Between a robot's grey side cover and its green hood runs a narrow dark band. You have the right-hand front piece, which closes the gap and is fixed behind the grey cover.

Datum: the corner where the cover bends, at its upper edge.
- The cover is 5 mm ABS. Behind the corner it runs straight rearward; ahead of it, it turns inward by 27° and is straight for at least 300 mm. Its inside radius at the corner is 25 mm. Up to its edge the rear part is upright, but the front part leans in by 2° toward the top.
- 140 mm behind the corner the cover's edge turns upward. Stop there.
- The hood's rim passes 27 mm above the corner and falls by 4° toward the front. The hood lifts off, so don't touch it.

Loads are only a hand's push. Indoors, wiped with detergent. 300 a year.

The band is a strip of black ABS, 5 mm thick. Being the same plastic as the cover, it grows with it in the warmth and bonds well. At this number a mould isn't worth while: the strip is routed flat, since under a laser ABS this thick melts and gives off poisonous fumes, and bent hot over a form, once, by 27°, with a 25 mm outside radius that nests in the cover's corner.

It reaches 25 mm down behind the cover, which gives a broad bonded lap. The strip stands upright, with its corner 2 mm behind the cover's, so it clears the leaning front part by 0.9 mm at the cover's edge and 1.8 mm at the strip's foot; a gap-filling methacrylate adhesive takes that up. The upper edge is cut at the hood's 4° slope and stays 0.5 mm below its rim, so the gap looks closed but the hood lifts freely. The visible height therefore shrinks from about 36 mm at the rear to 9 mm at the front. The rear leg is 138 mm long and the front one 290 mm, within the straight part of the cover.

The part in CadQuery (millimetres):

```python
"""Right belt. x runs rearward, y to the robot's right, z up; the brief's datum, the cover's corner at its upper edge, lies at (-812, 360, 778)."""

import math
import cadquery as cq


def sin(degrees):
    return math.sin(math.radians(degrees))


def cos(degrees):
    return math.cos(math.radians(degrees))


HALF = 360  # half the width
CREASE_X, FACET = -825, 27  # where the nose's corners are cut off, and their angle
SEAM_Z = 631
WAIST_Z = 778
BLEND = 30
WALL = 5  # formed and hot-bent ABS
GAP, RIM_GAP = 4, 0.5  # between covers side by side, and under a rim
FLANK_CREASE = ((CREASE_X + 2, HALF, SEAM_Z), (CREASE_X + 13, HALF, WAIST_Z))
BELT_LAP = 25  # the dark strips are bonded this far down behind the grey covers
NOTCH = ((-668, 815), (-620, 1043), (-290, 1096))  # the covers' cut-out round the flank
HOOD_TILT = 4
HOOD = cq.Plane(
    origin=(NOTCH[0][0], 0, NOTCH[0][1]),
    xDir=(cos(HOOD_TILT), 0, sin(HOOD_TILT)),
    normal=(-sin(HOOD_TILT), 0, cos(HOOD_TILT)),
)

crease, reach = FLANK_CREASE[1][0] + 2, 290
low = WAIST_Z - BELT_LAP
height = 3 * BELT_LAP


def plan(depth):
    """The belt's run from nose to notch, this deep inside the covers' outer face."""
    return [
        (crease - reach * cos(FACET) + depth * sin(FACET), HALF - reach * sin(FACET) - depth * cos(FACET)),
        (crease + depth * math.tan(math.radians(FACET / 2)), HALF - depth),
        (NOTCH[0][0] - GAP, HALF - depth),
    ]


outer, inner = plan(WALL), plan(2 * WALL)

belt = (
    cq.Workplane("XY", origin=(0, 0, low))
    .polyline([*outer, *reversed(inner)])
    .close()
    .extrude(height)
)

# the bend, round the same axis on both faces
for corner, radius in ((outer[1], BLEND - WALL), (inner[1], BLEND - 2 * WALL)):
    belt = belt.edges(cq.selectors.NearestToPointSelector((*corner, low + height / 2))).fillet(radius)

# the upper edge runs under the hood's rim
above = cq.Workplane(HOOD).workplane(offset=-RIM_GAP).rect(1000, 1000).extrude(100)

result = belt.cut(above)
```
